The last gear of a capstan's drive turns the drum shaft once for every 3.85 turns of its pinion. The pinion has 13 teeth, module 2, profile shift +0.35, and lies 63 mm away, from z = 22 to 48. The wheel sits on a 35 mm shaft between a shoulder at z = 9 and a circlip at z = 47, with two opposed 10 x 8 x 36 keys of C45, centred at z = 28 and sunk 5 mm in the shaft. A bearing boss reaches up to z = 21 and comes within 35 mm of the wheel's axis; another gear turns from z = 48 on. Stall torque is 580 N m, in grease. Quantity: 2,000 a year.

The ratio and the 63 mm centre distance fix 50 teeth of module 2, with a shift of -0.35 to match the pinion. The teeth run from z = 23 to 47, past the bearing boss and 1 mm short of the next gear.

The keys need more length than the toothed part gives, so a 54 mm hub reaches forward to the shoulder, beside the boss. At stall the keys carry 580 N m / 17.5 mm = 33 kN. Shared by two, over 26 mm of straight length and 3 mm of height, that is about 212 MPa. One key would see 424 MPa, too much for C45. The hub keeps at least 5.5 mm of metal over each keyway.

It is 16MnCr5, turned, broached and hobbed, then case hardened for the flanks, with the bore ground afterwards.

CAD program (CadQuery, mm):

```python
"""Output wheel."""

from math import acos, cos, degrees, radians, sin, tan
import cadquery as cq


def polar(r, angle):
    return r * cos(radians(angle)), r * sin(radians(angle))


OUTPUT_WHEEL = (2, 50, -0.35)
BACKLASH = 0.08  # off each gear's teeth
WHEEL_KEY = (10, 8, 36, 5, 35, 28)  # the output wheel takes two, for the stall torque
WHEEL_HUB, WHEEL_FRONT, WHEEL_BACK = 9, 23, 47


def tip_d(gear):
    return gear[0] * (gear[1] + 2 + 2 * gear[2])


def root_r(gear):
    return tip_d(gear) / 2 - 2.25 * gear[0]


def tooth_gaps(gear, start, end):
    """What the hob cuts from a blank: 20 degree involute gaps, with a tooth on +x."""
    m, teeth, shift = gear
    base, root, tip = m * teeth / 2 * cos(radians(20)), root_r(gear), tip_d(gear) / 2 + 0.1
    involute = lambda a: degrees(tan(a) - a)
    half = 90 / teeth - degrees((2 * shift * m * tan(radians(20)) - BACKLASH) / (m * teeth)) - involute(radians(20))
    low = max(base, root + 0.4 * m)
    angles = [half + involute(acos(base / r)) for r in (low, (low + tip) / 2, tip)]
    flank = [polar(r, a) for r, a in zip((low, (low + tip) / 2, tip), angles)]
    foot = polar(root, angles[0] - degrees(0.3 * m / root))
    gap = (
        cq.Workplane("XY", origin=(0, 0, start))
        .moveTo(tip + 1, 0)
        .lineTo(*flank[2])
        .threePointArc(flank[1], flank[0])
        .tangentArcPoint(foot, relative=False)
        .lineTo(foot[0], 0)
        .close()
        .extrude(end - start)
        .mirror("XZ", union=True)
    )
    return cq.Compound.makeCompound(
        [gap.rotate((0, 0, 0), (0, 0, 1), (k + 0.5) * 360 / teeth).solids().val() for k in range(teeth)]
    )


def keyway_top(key):
    return key[4] / 2 - key[3] + key[1] + 0.3


hub_r, tip_r, bore_r = 54 / 2, tip_d(OUTPUT_WHEEL) / 2, WHEEL_KEY[4] / 2
lead, bore_lead = 0.5, 0.6

# The blank, with its ends and both mouths of the bore chamfered
wheel = (
    cq.Workplane("XZ")
    .polyline(
        [
            (bore_r + bore_lead, WHEEL_HUB),
            (hub_r - lead, WHEEL_HUB),
            (hub_r, WHEEL_HUB + lead),
            (hub_r, WHEEL_FRONT),
            (tip_r, WHEEL_FRONT),
            (tip_r, WHEEL_BACK - lead),
            (tip_r - lead, WHEEL_BACK),
            (bore_r + bore_lead, WHEEL_BACK),
            (bore_r, WHEEL_BACK - bore_lead),
            (bore_r, WHEEL_HUB + bore_lead),
        ]
    )
    .close()
    .revolve(360, (0, 0, 0), (0, 1, 0))
)

# Two keyways, opposite each other
keyways = cq.Workplane("XY").box(2 * keyway_top(WHEEL_KEY), WHEEL_KEY[0], 200)
wheel = wheel.cut(keyways)

wheel = wheel.cut(cq.Workplane(obj=tooth_gaps(OUTPUT_WHEEL, WHEEL_FRONT, WHEEL_BACK)))

result = wheel
```
